An ultrasonic edge sensor, 45 g, has to hang behind the brush head of a solar panel robot and look straight down at the glass. It mounts to a vertical face with a T-slot behind it that takes M5 slot nuts, each 10 mm long. Taking that face and the slot's centre line as datum, the sensor's top must sit 9 mm below the line and its middle 14 mm behind the face. The sensor is 20 mm deep, 42 wide and 52 high, with two M4 threads in its top, 14 mm to each side of the middle. The face is flat up to 11.5 mm above the line. Expect spray, sun and the shaking of a machine that crosses module frames. Yearly need: 400.

With 45 g to carry, stiffness is no problem; what matters is finding room for the screws. Only 4 mm separates the sensor from the face, too little for a 3 mm leg and a screw head. So the upright leg rises above the sensor, and the sensor hangs under the other leg.

A stock aluminium angle, 25 × 20 × 3 mm, does this. It is sawn 42 mm long, the sensor's own width, and drilled in a jig; there is no bending or milling. The 20 mm leg ends 11 mm above the slot line, still on the flat.

Two 5.5 mm holes, 7 mm to each side of the middle, take the M5 screws. Their slot nuts then have 4 mm between them. Two screws also keep the sensor from twisting out of plumb. The sensor's holes are 4.5 mm, 14 mm behind the face, and its screws go in from above.

The model, in CadQuery:

```python
"""Track sensor bracket, drawn upside down: z points down from the sensor's top, so the slot's centre line lies at z = -9; x = 0 is the face."""

import cadquery as cq

SIDES = -1, 1
CLEAR = {3: 3.4, 4: 4.5, 5: 5.5, 6: 6.6}
PROFILE = 20
SENSOR_SIZE = (20, 42, 52)
SENSOR_BOLT = 14
FRONT_SENSOR = (-302, 627, 89)  # these follow the side of the array
TRACK_SENSOR = (FRONT_SENSOR[0], 248, FRONT_SENSOR[2])  # these watch the glass ahead of each track
TRACK_BRACKET, TRACK_BRACKET_BOLT = (25, 20, 3), 7
HINGE_Z = 88
HOOD_X = (-488, -316)
BEAM_SLOTS = [HINGE_Z + s * PROFILE / 2 for s in SIDES]


def angle_section(leg, drop, t):
    points = [(0, 0), (0, -drop), (t, -drop), (t, -t), (leg, -t), (leg, 0)]
    return cq.Workplane("XZ").polyline(points).close()


bracket = (
    angle_section(*TRACK_BRACKET)
    .extrude(SENSOR_SIZE[1] / 2, both=True)
    .faces(">Z")
    .workplane(origin=(0, 0, 0))
    .pushPoints([(TRACK_SENSOR[0] - HOOD_X[1], s * SENSOR_BOLT) for s in SIDES])
    .hole(CLEAR[4])
    .faces("<X")
    .workplane(origin=(0, 0, 0))
    .pushPoints([(s * TRACK_BRACKET_BOLT, TRACK_SENSOR[2] - BEAM_SLOTS[1]) for s in SIDES])
    .hole(CLEAR[5])
)

result = bracket
```
